A 10.1 kg battery pack, 100 × 220 mm in plan and stiff as a box, is dropped by hand into an open cage under a spraying drone and comes to rest on this part. Four upright posts end level with the pack's underside; from the pack's centre their M4 threads lie 54.6 mm along its short side and 114.6 mm along its long side. A foot 22 mm across sits under each thread. The pack weighs 99 N at rest and presses harder in a landing; rain and wash water run down into the cage. Build 300 a year.

Rest the pack on a plain plate and the posts need no brackets. The plate is laser-cut 5052-H32, 1.9 mm thick and 122 × 242 mm, which leaves 6.4 mm from each screw's centre to the edge.

Three windows, 70 × 52 mm with 10 mm corners, let water out and save about 54 g. They leave a 26 mm strip along each long side and 18 mm bars between them.

If the weight were spread evenly, each long strip would carry 50 N over 229 mm: 1.4 N·m, or about 90 MPa. As the plate sags in a harder landing, the stiff pack bears more on its ends, near the screws, so the stress rises more slowly than the load. Four 4.5 mm holes fit the posts' screws.

CAD program (build123d, mm):

```python
"""Battery floor."""

from build123d import *

BOTH = (1, -1)
CLEAR = {3: 3.4, 4: 4.5, 5: 5.5, 6: 6.6}
SHEET = 1.9
BATTERY_SIZE = (100, 220, 262)
POST_PLAY = 0.6


def corners(x, y):
    return [(a * x, b * y) for a in BOTH for b in BOTH]


def pierce(points, d):
    add([Pos(*point) * Face(Wire.make_circle(d / 2)) for point in points], mode=Mode.SUBTRACT)


POST_BOSS = 4
POST_BOLTS = corners(BATTERY_SIZE[0] / 2 + POST_PLAY + POST_BOSS, BATTERY_SIZE[1] / 2 + POST_PLAY + POST_BOSS)

with BuildPart() as part:
    with BuildSketch():
        RectangleRounded(BATTERY_SIZE[0] + 22, BATTERY_SIZE[1] + 22, 6)
        with GridLocations(0, 70, 1, 3):
            RectangleRounded(70, 52, 10, mode=Mode.SUBTRACT)
        pierce(POST_BOLTS, CLEAR[4])
    extrude(amount=SHEET)

result = part.part
```
